The reclining back of a gym bench is locked by an 11.9 mm spring pin that slides across the rear post into a 6 mm thick drilled plate, and this part, welded to the post's flat 75 mm wide rear face, must guide it. From the post's centre plane, the plate's near face is 48.1 mm to the far side; the pin's M20 x 1.5 guide screws in from the near side and seats on its 17 mm nose 6 mm to the near side, with its shoulder 29 mm further out. The plate loads the pin sideways with up to 8.3 kN, and a 12 mm stop pin on the plate, reaching in to 34 mm from the centre plane, strikes this part's outside at the end of travel. The volume is 2,000 a year.

Side load on a pin wants a long bore ending close to the plate. I turn the barrel from 28 mm mild steel bar, which welds well, and end it 2.5 mm short of the plate: near enough to keep the pin's bending low, far enough to clear paint and weld scatter. That gives 51.6 mm of 12 mm bore and 8 mm of wall round it. It also leaves about 11 mm of barrel for the stop pin to land on.

The near end is tapped M20 x 1.5 for 22.5 mm, with 2.5 mm of plain core hole below for the tap's lead, down to a flat floor for the guide's nose. The mouth is 25 mm from that floor, so the guide's shoulder stays 4 mm clear and the nose always seats first.

Welding pulls a bore out of round, so bore and thread are finished in the welded frame and masked for powder coating.

CAD program (CadQuery, mm):

```python
"""Pin barrel. z = 0 is the floor that the guide's nose seats on, 6 mm to the near side of the post's centre plane; z points to the near side."""

import cadquery as cq

TUBE_W = 75
BARREL_D = 28
GUIDE_D = 20
GUIDE_PITCH = 1.5
LOCK_BORE = 12
BACK_PIN_Y = -6
BARREL_MOUTH = 25
BARREL_TAP = 22.5
RAIL_H = 20
PIVOT_TUBE_L = TUBE_W + 4  # the tube that the back turns on; it stands out of the post, so that the back's side rails clear the frame's welds
BUSH_FLANGE = (21, 1.5)
RAIL_Y = PIVOT_TUBE_L / 2 + BUSH_FLANGE[1] + 0.1 + RAIL_H / 2
SECTOR_T = 6
SECTOR_GAP = 2.5
SECTOR_Y = RAIL_Y - SECTOR_T / 2
BARREL_FAR = SECTOR_Y - SECTOR_GAP


def barrel_profile():
    far, r, core = BACK_PIN_Y - BARREL_FAR, BARREL_D / 2, (GUIDE_D - GUIDE_PITCH) / 2
    floor = BARREL_MOUTH - BARREL_TAP
    return [(LOCK_BORE / 2, far), (r, far), (r, BARREL_MOUTH), (GUIDE_D / 2, BARREL_MOUTH), (GUIDE_D / 2, floor), (core, floor), (core, 0), (LOCK_BORE / 2, 0)]


profile = barrel_profile()

result = (
    cq.Workplane("XZ")
    .polyline(profile)
    .close()
    .revolve(360, (0, 0, 0), (0, 1, 0))
)
```
